- Job: tilts one of two small towers that carry a toy car's solar panel, so that the panel rises toward the rear by 7.5 degrees.
- Below is the level, 15 mm square end of a post. At its middle, the datum, stands a square dovetail peg: 2.55 mm high, 3.1 mm at the neck, 4.2 mm at the head.
- Above, over the datum, is a 15 x 15 mm block, tilted by the 7.5 degrees. The dovetail groove in its underside runs across the car: 3 mm at the face, 4.1 mm inside, 2.7 mm deep.
- A child slides the wedge onto the post from the car's side, then the block onto the wedge.
- Load: half of a 30 g panel, centred about 20 mm behind the tower. A brace, fixed 17 mm ahead of the datum, is pulled off upward with 20 N.
- Used outdoors in dry weather; 40,000 a year.

The panel's load is tiny. Pulling off the brace loads the peg with 20 x (17 + 7.5)/7.5 = 65 N, or 65/3.1² = 7 MPa in its neck. Groove and peg sit one above the other, so the thickness in the middle must cover the groove's 2.7 mm and still carry the peg. At 5 mm, 2.3 mm remain between them. With 7.5 degrees over 15 mm the wedge then runs from 4 mm at the thin edge to 6 mm at the thick one.

PA6, injection moulded, lets the groove spring over a peg that is 0.1 mm wider. The groove runs across the car, the way the child pushes, and along the mould's opening.

A forked slide cores a pocket into each thick side from below, which leaves about 1.4 mm on top, outside and next to the groove. The plastic enters at the thick end.

CAD program (CadQuery, mm):

```python
"""Tower wedge. The origin is the datum and x runs to the car's rear; z leans forward by half the wedge's angle, so the level underside slopes by 3.75 degrees here."""

from math import cos, radians, sin, sqrt, tan
import cadquery as cq

GRID = 15
HALF = GRID / 2
MOUTH = 3
NECK = 0.6  # depth over which it keeps that width
WIDE = 4.1  # its full width
FLARE = 2.1  # depth at which it is widest
GROOVE_DEPTH = 2.7
PEG_H = 2.55
GRIP = 0.1  # pegs, tongues and rails are so much wider than their grooves, which spring open
LEAD_IN = 0.3
WALL = 1.4  # left round the pockets of cored blocks
DRAFT = 1
POCKET_R = 0.4
TOWER_ANGLE, TOWER_WEDGE = 7.5, 5  # angle, and thickness in the middle
SIDES = (-1, 1)  # toward the thin end, toward the thick end


def dovetail(plane, play, top):
    """The system's section, wider than a groove's by play, and rounded from its widest line to its top."""
    neck, head, radius = (MOUTH + play) / 2, (WIDE + play) / 2, top - FLARE
    bulge = radius / sqrt(2)
    return (
        cq.Workplane(plane)
        .moveTo(-head, FLARE)
        .lineTo(-neck, NECK)
        .lineTo(-neck, 0)
        .lineTo(neck, 0)
        .lineTo(neck, NECK)
        .lineTo(head, FLARE)
        .threePointArc((head - radius + bulge, FLARE + bulge), (head - radius, top))
        .lineTo(radius - head, top)
        .threePointArc((radius - head - bulge, FLARE + bulge), (-head, FLARE))
        .close()
    )


def groove():
    """The room of a flat groove that runs along y and sinks toward +z; its floor has round corners."""
    return dovetail("XZ", 0, GROOVE_DEPTH).extrude(GRID, both=True)


def peg():
    """The square peg, which enters a groove either way."""
    length = WIDE + GRIP
    plan = (
        cq.Workplane("XY")
        .box(length, length, PEG_H, centered=(True, True, False))
        .edges("|Z")
        .chamfer(LEAD_IN)
    )
    return (
        dovetail("YZ", GRIP, PEG_H)
        .extrude(length / 2, both=True)
        .intersect(dovetail("XZ", GRIP, PEG_H).extrude(length / 2, both=True))
        .intersect(plan)
    )


def wedge(angle, thickness):
    """A wedge that thickens toward +x, with square ends."""
    run, rise = HALF * cos(radians(angle / 2)), HALF * sin(radians(angle / 2))
    body = (
        cq.Workplane("XZ")
        .polyline([(-run, rise), (run, -rise), (run, thickness + rise), (-run, thickness - rise)])
        .close()
        .extrude(HALF, both=True)
    )

    # What cores a wedge from below, on both sides of its middle
    width = HALF - WIDE / 2 - 2 * WALL
    outline = cq.Sketch().rect(width, GRID - 2 * WALL).vertices().fillet(POCKET_R)
    for side in SIDES:
        x = side * (HALF - WALL - width / 2)
        roof = thickness + x * tan(radians(angle / 2)) - WALL
        pocket = (
            cq.Workplane("XY", origin=(x, 0, roof))
            .placeSketch(outline)
            .extrude(-2 * GRID, taper=-DRAFT)
        )
        body = body.cut(pocket)
    return body


result = (
    wedge(TOWER_ANGLE, TOWER_WEDGE)
    .cut(groove().rotate((0, 0, 0), (0, 1, 0), TOWER_ANGLE / 2))
    .union(peg().rotate((0, 0, 0), (0, 1, 0), -TOWER_ANGLE / 2).translate((0, 0, TOWER_WEDGE)))
)
```
